This is the sheet for the stator core of an eight-pole servomotor, 3,000 rpm, so its flux alternates at 200 Hz. The core is 96 mm long and we build 6,000 motors a year; with 0.5 mm sheets that makes 1,152,000 pieces.

From the motor axis: the rotor turns at 112.6 mm diameter and needs at least 0.6 mm around it. Its magnets put about 0.85 T into the gap. The jacket's bore is 180 mm and the core is bonded into it, with 0.1 to 0.2 mm a side for adhesive. A groove 8.3 wide in the jacket, its floor at 93.45 mm radius, lies at 65° from +x to take torque if the bond fails, 73 N m at most.

The winding is made for 36 slots, one of them on +x. Each takes 72 wires of 1.0 mm, fed in from the bore, inside a 0.25 mm liner.

More than a million identical sheets a year call for a progressive die. The material is M400-50A, 0.5 mm thick to limit eddy currents at 200 Hz.

The bore is 114 mm, 0.7 mm clear of the rotor. The outside is 179.72 mm, which leaves 0.14 mm a side for adhesive.

Slots repeat every 9.95 mm at the bore. Teeth 5 mm wide therefore double the gap's 0.85 T to about 1.7 T, close to where the steel saturates. Their sides are parallel, so no place along them is worse. The slots widen outward from 5.3 to 9 mm and end at 80 mm radius, which leaves a yoke of 9.9 mm.

The slot mouth is 2.6 mm: wide enough to feed 1.0 mm wire, narrow enough to hold a wedge. One tab, 8 mm wide and reaching 93 mm radius, enters the jacket's groove. At 65° it stands behind a tooth.

The model, in CadQuery:

```python
"""Stator lamination."""

import math
import cadquery as cq

JACKET_BORE = 180
SHEET = 0.5
BOND_LINE = 0.14
STATOR_D = JACKET_BORE - 2 * BOND_LINE
TAB = (8, 3)  # width, height
TAB_ANGLE = 65
STATOR_BORE = 114
SLOTS = 36
SLOT_MOUTH = 2.6
TOOTH_W = 5
TIP_H = 1
SLOT_FROM = 59
SLOT_TO = 80
SLOT_R = 2.5


def tan(degrees):
    return math.tan(math.radians(degrees))


def tab(angle):
    """The tab that keys a stator lamination in the jacket."""
    foot, tip = JACKET_BORE / 2 - 2, JACKET_BORE / 2 + TAB[1]
    return (
        cq.Workplane("XY")
        .box(tip - foot, TAB[0], SHEET, centered=(False, True, False))
        .translate((foot, 0, 0))
        .edges("|Z").edges(">X").fillet(1)
        .rotate((0, 0, 0), (0, 0, 1), angle)
    )


def slot_half_width(r):
    half = 180 / SLOTS
    return r * tan(half) - TOOTH_W / 2 / math.cos(math.radians(half))


def slot_outline():
    """A half-closed slot between parallel teeth, about +x."""
    tip = STATOR_BORE / 2 + TIP_H
    side = [(STATOR_BORE / 2 - 1, SLOT_MOUTH / 2), (tip, SLOT_MOUTH / 2), (SLOT_FROM, slot_half_width(SLOT_FROM)),
            (SLOT_TO, slot_half_width(SLOT_TO))]
    return [*[(x, -y) for x, y in side], *reversed(side)]


slot = (
    cq.Workplane("XY")
    .polyline(slot_outline()).close()
    .extrude(SHEET)
    .edges("|Z").edges(">X").fillet(SLOT_R)
)
slots = cq.Workplane("XY").polarArray(0, 0, 360, SLOTS).eachpoint(lambda loc: slot.val().moved(loc))

lamination = (
    cq.Workplane("XY")
    .circle(STATOR_D / 2)
    .circle(STATOR_BORE / 2)
    .extrude(SHEET)
    .union(tab(TAB_ANGLE))
    .cut(slots)
)

result = lamination
```
